A solar module's frame must be held down on a slotted aluminium roof rail by a part at the end of the row; 200,000 are needed a year, cheaply and under 50 g each. Take the rail's top as height zero and the frame's outer side as the datum across: the frame is 35 mm high, its top must be covered for 8 to 12 mm inwards and at least 50 mm along, and the part may extend 25 mm outwards and up to 40 mm high. An M8 socket head screw (13 mm head, 12.7 mm spring washer) enters a nut that slides in the rail's slot, square to the frame, and pulls with 5.5 kN, while wind lifts the frame with 1,200 N at each part. It stays outdoors for 25 years, and earthing is done elsewhere.

The screw's 5.5 kN pull governs, so the part is a beam: a lip on the frame, a foot on the rail and the screw between them. One constant section does this, which suits extruded 6061-T6, sawn to 80 mm, drilled and left bare.

The hole's centre is 7.5 mm from the upright web, giving a flat seat 14 mm across for the head and washer. On a 35 mm frame, between a quarter and a third of the pull reaches the lip, 1.4 to 1.7 kN, which exceeds the wind's 1.2 kN.

The shelf is 3.5 mm thick because it bends most, across the 8.5 mm hole: about 219 MPa with the load spread evenly along the part, against 240 MPa proof. At 3 mm it would yield. The hole's edge still yields slightly on first tightening.

The lip reaches 8.5 mm, and its tip hangs 0.2 mm below its root. On a 35 mm frame it therefore lands before the foot, and the screw then draws it flat. The whole part is 38 mm high, extends 19.5 mm outwards and weighs 41 g.

The model, in FreeCAD:

```python
"""End clamp."""

import math

import FreeCAD as App
import Part
from FreeCAD import Vector

LENGTH = 80
WALL = 3
SHELF_WALL = 3.5  # the shelf bends most, across the hole
GRIP = 35  # tip of the foot to the root of the lip: the height of the module frame that it holds
LIP_HOOK = 0.2  # the lip's tip hangs this far below its root: it lands before the foot, and the screw draws the lip flat
FOOT_HEIGHT = 10  # tip of the foot to the top of the shelf
SHELF_WIDTH = 16.5  # seats an ISO 4762 M8 head, 13 across, on its DIN 7980 spring washer, 12.7 across
LIP_REACH = 8.5
LIP_TIP = 2.5  # the lip thins to this from WALL
HOLE_D = 8.5  # clears the M8 screw into the rail's channel nut
HOLE_FROM_WEB = 7.5  # leaves a flat seat 14 across, clear of the radius between web and shelf
CORNER_R = 0.5
HEEL_R = 1  # outside, between web and shelf
NOSE_R = 1.5  # upper edge of the lip's tip
WIDTH = WALL + SHELF_WIDTH
HEEL_Z = FOOT_HEIGHT - SHELF_WALL
HOLE_Y = WALL + HOLE_FROM_WEB
TIP_Z = GRIP - LIP_HOOK
SECTION = [  # y, z and radius of each corner
    (WIDTH - WALL, 0, CORNER_R),  # foot
    (WIDTH, 0, CORNER_R),
    (WIDTH, FOOT_HEIGHT, CORNER_R),  # top of the shelf
    (WALL, FOOT_HEIGHT, CORNER_R),
    (WALL, GRIP + WALL, CORNER_R),  # top of the lip
    (-LIP_REACH, TIP_Z + LIP_TIP, NOSE_R),
    (-LIP_REACH, TIP_Z, CORNER_R),  # gripping face, plain
    (0, GRIP, CORNER_R),
    (0, HEEL_Z, HEEL_R),  # underside of the shelf
    (WIDTH - WALL, HEEL_Z, CORNER_R),
]


def rounded_profile(section, x):
    """Face at x, normal to the X axis, with each corner rounded to its radius."""
    points = [Vector(x, y, z) for y, z, _ in section]
    arcs = []
    for i, (_, _, r) in enumerate(section):
        corner = points[i]
        back = (points[i - 1] - corner).normalize()
        ahead = (points(i + 1) if callable(points) else points[(i + 1) % len(points)]) - corner
        ahead.normalize()
        inward = (back + ahead).normalize()
        half = back.getAngle(ahead) / 2
        setback = r / math.tan(half)
        arcs.append((
            corner + back * setback,
            corner + inward * (r / math.sin(half) - r),
            corner + ahead * setback,
        ))
    edges = []
    for i, (start, middle, end) in enumerate(arcs):
        edges.append(Part.Arc(start, middle, end).toShape())
        edges.append(Part.LineSegment(end, arcs[(i + 1) % len(arcs)][0]).toShape())
    return Part.Face(Part.Wire(edges))


clamp = rounded_profile(SECTION, -LENGTH / 2).extrude(Vector(LENGTH, 0, 0))
hole = Part.makeCylinder(HOLE_D / 2, FOOT_HEIGHT + 1, Vector(0, HOLE_Y, 0))

result = clamp.cut(hole)
Part.show(result)
```
